This bush sits between a quadcopter's payload rail and the ring that carries it.

- Ring: 7 thick, bore 13.5, opening to 13.6 at its faces. Datum is the middle of the bore.
- Rail: smooth tube, 10 outside, on the same axis, held by two bushes 131 apart.
- Without any clamp or screw, the rail must stay put under 25 N along its axis, also when damp.
- A person must still be able to push the rail through, with no more than 50 N at each bush.
- The bush must stay in the ring while that happens, and fit by hand.
- Across the axis it carries 33 N in a hard landing.
- Outdoor life, sun and rain; 80,000 a year.

The bush has to grip, yet let go to a firm push. EPDM rubber does this by squeeze and stands sun and rain. It is pressed in a two-plate mould, and the lips strip out of the halves.

A groove 7 wide and 13.55 across fits the ring. The lips are 1 mm thick and 15.5 across, so they reach about 1 mm past the bore and hold the bush against the push.

A bore tight over its full length would be hard to push through and would vary with tolerance. Only a bead grips instead, 9 across and 2 wide, in the middle. The rail squeezes the wall there from 2.28 to 1.75 mm, or 23%. On both sides the bore flares from 10, which gives the squeezed rubber somewhere to go and leads the rail in. I estimate a push of about 40 N per bush, to be tested wet and dry.

The model, in build123d:

```python
"""Grommet."""

import math
from build123d import *

DRAFT = 1
LEAD_IN = 0.5
HANGER_T = 7
GROMMET_BORE, GROMMET_WAIST, GROMMET_LIP_D, GROMMET_LIP = 10, 13.55, 15.5, 1
BEAD_D, BEAD_W, BEAD_CREST = 9, 2, 0.5  # free size: a bead in the grommet's bore grips the rail, and about 80 N shifts it


def slope(degrees):
    return math.tan(math.radians(degrees))


def both_sides(points):
    """A closed outline from its half on the +y side."""
    return [*points, *[(x, -y) for x, y in reversed(points)]]


half = HANGER_T / 2 + GROMMET_LIP
mouth = GROMMET_BORE / 2 + (half - BEAD_W / 2) * slope(2 * DRAFT)
with BuildPart() as grommet:
    with BuildSketch(Plane.XZ) as section:
        # A bead grips the rail; the bore flares from it both ways, which leaves it room to spread
        Polygon(*both_sides([(GROMMET_LIP_D / 2, half), (mouth, half), (GROMMET_BORE / 2, BEAD_W / 2), (BEAD_D / 2, BEAD_CREST / 2)]), align=None)
        chamfer(section.vertices().group_by(Axis.X)[-2], LEAD_IN)
        fillet(section.vertices().group_by(Axis.X)[-1], 0.5)
        with Locations((GROMMET_WAIST / 2, 0)):
            Rectangle(GROMMET_LIP_D, HANGER_T, align=(Align.MIN, Align.CENTER), mode=Mode.SUBTRACT)
    revolve(axis=Axis.Z)

result = grommet.part
```
